This is the driven gear next to a crawler's road wheel. It meshes with a 14-tooth pinion of module 0.5, 20° pressure angle and +0.2 profile shift, at 8.75 mm centres, and must give 1.5:1. The pinion's teeth run from 0.5 mm before the datum named below to 3.5 mm past it, toward the bearing.

It sits on a 2.99 mm axle, against a collar of 4.3 mm diameter; that collar face is the datum. A hard pin, 1.5 mm thick and 5 mm long, crosses the axle 1.3 mm from the datum and carries the torque. The pin is loose in its hole and must not escape. A bearing's inner ring, 5.7 mm outside, starts at 3.95 mm; its outer ring must not be touched. Peak torque is 1.0 Nm with the wheel jammed, in grease. Plan for 12,000 a year.

A ratio of 1.5 on 14 teeth means 21. The pinion's +0.2 shift is answered by −0.2 here, which keeps the centres at 8.75 mm. At 5.25 mm pitch radius, 1.0 Nm puts about 190 N on a tooth. When it acts at the tip, about 180 N bends the tooth, 1.0 mm above a root that is 0.77 mm thick across its fillets. Over a 3.5 mm face that is some 525 MPa, which the curve of the fillets raises about 1.62 times, to 850 MPa at the root, so the gear is 42CrMo4, hardened, which yields at 900 MPa or more. Each root corner has a 0.15 mm fillet. With sharp corners the root would be only 0.71 mm thick and bear some 640 MPa, and the corners would raise the stress there well above the yield. The fillets stay clear of the pinion's tips, which stop 0.12 mm short of the root.

The pin needs a blind slot with closed ends, which is awkward to cut. At 12,000 a year, metal injection moulding forms it together with the teeth. The slot is 5.3 by 1.6 mm and 2.05 mm deep from the collar side, so its ends trap the pin and 1.45 mm of solid gear remains behind it.

On the far face a hub of 4.3 mm diameter stands 0.3 mm proud. It meets only the bearing's inner ring, with 0.15 mm of end play. The bore is 3.1 mm.

The part in FreeCAD (millimetres):

```python
"""Portal wheel."""

import math
import FreeCAD as App
import Part
from FreeCAD import Vector

BACKLASH = 0.05
PIN_D = 1.5
PORTAL_M = 0.5
Z_LOWER = 21
PORTAL_SHIFT = 0.2
LOWER_W = 3.5
HUB_R_GEAR = 2.15
HUB_H = 0.3
ROOT_FILLET = 0.15  # keeps the stress at the foot of each tooth under the steel's yield
DRIVE_PIN, PIN_SUNK = 5, 1.3  # its length, and the depth of its axis in the gear's slot


def polar(r, angle):
    return Vector(r * math.cos(math.radians(angle)), r * math.sin(math.radians(angle)), 0)


def upright(shape):
    """The edges of a prism that run along z."""
    height = shape.BoundBox.ZLength
    return [e for e in shape.Edges if e.BoundBox.ZLength > height / 2]


def flank(module, teeth, shift, r):
    """Half the angle that an involute tooth of 20 degrees takes at radius r, in degrees."""
    pressure = math.radians(20)
    roll = math.acos(min(1, module * teeth / 2 * math.cos(pressure) / r))
    thick = math.pi / 2 + 2 * shift * math.tan(pressure) - BACKLASH / module
    return math.degrees(thick / teeth + math.tan(pressure) - pressure - math.tan(roll) + roll)


def tip_r(module, teeth, shift=0):
    return module * (teeth / 2 + 1 + shift)


def gear(module, teeth, shift=0):
    """The outline of a spur gear with a tooth on +x."""
    tip = tip_r(module, teeth, shift)
    root = tip - 2.25 * module
    start = module * teeth / 2 * math.cos(math.radians(20))
    radii = [start, (start + tip) / 2, tip]
    foot = flank(module, teeth, shift, start)
    edges = []
    for k in range(teeth):
        a = 360 * k / teeth
        rise, fall = ([polar(r, a + way * flank(module, teeth, shift, r)) for r in radii] for way in (-1, 1))
        edges += [
            Part.LineSegment(polar(root, a - foot), rise[0]).toShape(),
            Part.Arc(*rise).toShape(),
            Part.LineSegment(rise[-1], fall[-1]).toShape(),
            Part.Arc(*fall[::-1]).toShape(),
            Part.LineSegment(fall[0], polar(root, a + foot)).toShape(),
            Part.LineSegment(polar(root, a + foot), polar(root, a + 360 / teeth - foot)).toShape(),
        ]
    return Part.Face(Part.Wire(edges))


def gear_hub(face):
    """It bears on a bearing's inner ring."""
    return Part.makeCone(HUB_R_GEAR, HUB_R_GEAR - 0.1, HUB_H, Vector(0, 0, face))


def pin_slot(depth):
    """A closed slot, which keeps a drive pin in."""
    half, side = DRIVE_PIN / 2 + 0.15, PIN_D / 2 + 0.05
    slot = Part.makeBox(2 * half, 2 * side, depth, Vector(-half, -side, 0))
    return slot.makeFillet(0.3, upright(slot))


wheel = gear(PORTAL_M, Z_LOWER, -PORTAL_SHIFT).extrude(Vector(0, 0, LOWER_W))
root = tip_r(PORTAL_M, Z_LOWER, -PORTAL_SHIFT) - 2.25 * PORTAL_M
wheel = wheel.makeFillet(
    ROOT_FILLET,
    [e for e in upright(wheel) if math.hypot(e.CenterOfMass.x, e.CenterOfMass.y) < root + 0.01],
)
wheel = wheel.fuse(gear_hub(LOWER_W)).removeSplitter()
wheel = wheel.cut(Part.makeCylinder(3.1 / 2, LOWER_W + 2, Vector(0, 0, -1)))
wheel = wheel.cut(pin_slot(PIN_SUNK + PIN_D / 2))

result = wheel.removeSplitter()
Part.show(result)
```
